A welding robot's forearm has to come off its roll drive for service, and go back to the same angle. This part joins the two.

Datum: the reducer's output face.
- Output: 62 mm across, six M4 threads on a 50 mm circle, a 4 mm dowel at 25 mm radius. Its face stands 3 mm ahead of the fixed case and housing. The housing's end has a zero mark for a 2 mm key, and this part needs the mark's pair.
- Forearm: its shoulder, 105 mm across, sits 34 mm ahead. A spigot of 77.9 mm, bored 60 mm, reaches back 25 mm from it. A 4 mm dowel hole lies in the shoulder at 46 mm radius, and a 5.5 mm hole in the spigot, 14 mm from the shoulder.
- Angles, anticlockwise from the output's dowel as seen from the forearm: output threads every 60° from 30°, spigot's hole 135°, shoulder's dowel hole 180°, zero mark 270°.
- Centre: a thin steel tube with a 19.56 mm end is pressed in, for four cables. Their clamp needs two M4 threads on a 32 mm circle.
- Load: 56 N m of roll torque, about 65 N m of bending.
- If the joint is slackened, the forearm must not fall out.
- 300 a year.

The forearm offers a plain spigot and has to come off for service, so the hub grips it from outside. It is turned from 7075-T6, strong enough for threads and a flexing clamp, and is 105 mm across like the forearm's shoulder.

A recess 62.04 mm wide and 2 mm deep centres it on the output, under a floor 8 mm thick. The 78 mm bore takes the spigot and leaves 1 mm before the floor.

On one side a 1.5 mm cut frees the wall from the floor, and a second splits it lengthwise. Two M5 screws draw it shut. At 5 kN each, friction holds roughly 0.12 × 10,000 × π × 0.039 = 147 N m, less what bending the ring takes, against 56.

A 4 mm dowel at each face sets the angle. An M5 set screw reaches into the spigot's hole, so a slackened forearm stays in place. The floor's 19.5 mm hole grips the tube.

The part in CadQuery (millimetres):

```python
"""Hub between the roll drive (J4) and the forearm. z runs toward the forearm; the reducer's output face lies at z = 2."""

import math
import cadquery as cq

PITCH = {3: 0.5, 4: 0.7, 5: 0.8, 6: 1, 8: 1.25, 10: 1.5, 12: 1.75, 14: 2}
CLEAR = {3: 3.4, 4: 4.5, 5: 5.5, 6: 6.6, 8: 9, 10: 11, 12: 13.5, 14: 15.5}
DRILL_POINT = 140
LEAD = 0.5
PLAY = 0.04  # round a pilot that slides into a turned or bored seat
SMALL_DOWEL = (4, 12)
NOTCH_W, NOTCH_DEPTH, NOTCH_L = 2, 1.5, 8  # of the zero mark


def polar(r, angle):
    return r * math.cos(math.radians(angle)), r * math.sin(math.radians(angle))


def ring(d, count, start=0):
    return [polar(d / 2, start + 360 * k / count) for k in range(count)]


OUTPUT_D, OUTPUT_SCREW, OUTPUT_HOLES, OUTPUT_DOWEL = 62, 4, ring(50, 6, 30), (25, 0)
TUBE_R = 52.5
HUB_L, HUB_FLOOR, HUB_BORE = 36, 10, 78
SLIT_W, SLIT_Z, SLIT_X, SLIT_SCREWS = 1.5, HUB_FLOOR + 0.5, 8, [(45.5, 18.5), (45.5, 29.5)]
J4_GUARD_SEAT = 19.5
SEAT_R, PILOT_R, BORE_R = J4_GUARD_SEAT / 2, (OUTPUT_D + PLAY) / 2, HUB_BORE / 2
J4_HUB = [
    (SEAT_R, 2 + 0.3),
    (SEAT_R + 0.3, 2),
    (PILOT_R, 2),
    (PILOT_R, LEAD),
    (PILOT_R + LEAD, 0),
    (TUBE_R - LEAD, 0),
    (TUBE_R, LEAD),
    (TUBE_R, HUB_L - LEAD),
    (TUBE_R - LEAD, HUB_L),
    (BORE_R + LEAD, HUB_L),
    (BORE_R, HUB_L - LEAD),
    (BORE_R, HUB_FLOOR),
    (SEAT_R, HUB_FLOOR),
]
SLIT_EAR, SLIT_LAND_AT, SLIT_LAND = 11, (51, 24), (20, 20, 4.5)  # the pocket in which the screws' heads sink
SLIT_SCREW, SLIT_THREAD = 5, 15
HUB_DOWEL_R = 46
KEEPER_ANGLE, KEEPER_Z = 135, 22  # a set screw that reaches into the spigot, so that it can't leave a slackened hub
LEAD_CLAMP_POINTS = ring(32, 2, 90)


def drill(workplane, points, size, depth):
    """Plain holes, sunk from the workplane against its normal."""
    return workplane.pushPoints(points).circle(size / 2).extrude(-depth)


def blind_tap(x, y, z, size, depth):
    """A blind thread toward +Y; its core hole runs three pitches deeper and ends in the drill's point."""
    core, end = (size - PITCH[size]) / 2, depth + 3 * PITCH[size]
    tip = end + core / math.tan(math.radians(DRILL_POINT / 2))
    return (
        cq.Workplane("XY", origin=(x, y, z))
        .polyline([(0, 0), (size / 2, 0), (size / 2, depth), (core, depth), (core, end), (0, tip)])
        .close()
        .revolve(360, (0, 0, 0), (0, 1, 0))
    )


hub = cq.Workplane("XZ").polyline(J4_HUB).close().revolve(360, (0, 0, 0), (0, 1, 0))

# The clamp's slits, and the land for its screws
slit_origin = (SLIT_X, 0, SLIT_Z)
hub = hub.cut(
    cq.Workplane("XY", origin=slit_origin).box(TUBE_R, 3 * TUBE_R, SLIT_W, centered=(False, True, False))
)
hub = hub.cut(
    cq.Workplane("XY", origin=slit_origin).box(TUBE_R, SLIT_W, HUB_L, centered=(False, True, False))
)
land_w, land_h, land_r = SLIT_LAND
hub = hub.cut(
    cq.Workplane("XZ", origin=(SLIT_LAND_AT[0], -SLIT_EAR, SLIT_LAND_AT[1]))
    .rect(land_w, land_h)
    .extrude(TUBE_R)
    .edges("|Y")
    .fillet(land_r)
)

# Holes in the floor: output screws, output dowel and lead clamp
floor = cq.Workplane("XY", origin=(0, 0, HUB_FLOOR))
hub = hub.cut(drill(floor, OUTPUT_HOLES, CLEAR[OUTPUT_SCREW], HUB_FLOOR - 2))
hub = hub.cut(drill(floor, [OUTPUT_DOWEL], SMALL_DOWEL[0], HUB_FLOOR - 2))
hub = hub.cut(drill(floor, LEAD_CLAMP_POINTS, 4, HUB_FLOOR - 2))

# Clamp screws across the slit
ear = cq.Workplane("XZ", origin=(0, -SLIT_EAR, 0))
hub = hub.cut(drill(ear, SLIT_SCREWS, CLEAR[SLIT_SCREW], SLIT_EAR - SLIT_W / 2))
for x, z in SLIT_SCREWS:
    hub = hub.cut(blind_tap(x, SLIT_W / 2, z, SLIT_SCREW, SLIT_THREAD))

# Dowel in the forearm's face
rim = cq.Workplane("XY", origin=(0, 0, HUB_L))
hub = hub.cut(drill(rim, [(-HUB_DOWEL_R, 0)], SMALL_DOWEL[0], SMALL_DOWEL[1] / 2 + 1))

# Keeper screw
keeper = cq.Workplane(
    cq.Plane(
        origin=(*polar(TUBE_R, KEEPER_ANGLE), KEEPER_Z),
        xDir=(0, 0, 1),
        normal=(*polar(1, KEEPER_ANGLE), 0),
    )
)
hub = hub.cut(drill(keeper, [(0, 0)], 5, TUBE_R - HUB_BORE / 2 + 0.5))

# Zero mark, from 3 mm inside the edge outward
hub = hub.cut(
    cq.Workplane("XY", origin=(0, -(TUBE_R - 3 + NOTCH_L / 2), 0))
    .slot2D(NOTCH_L, NOTCH_W, 90)
    .extrude(NOTCH_DEPTH)
)

result = hub
```
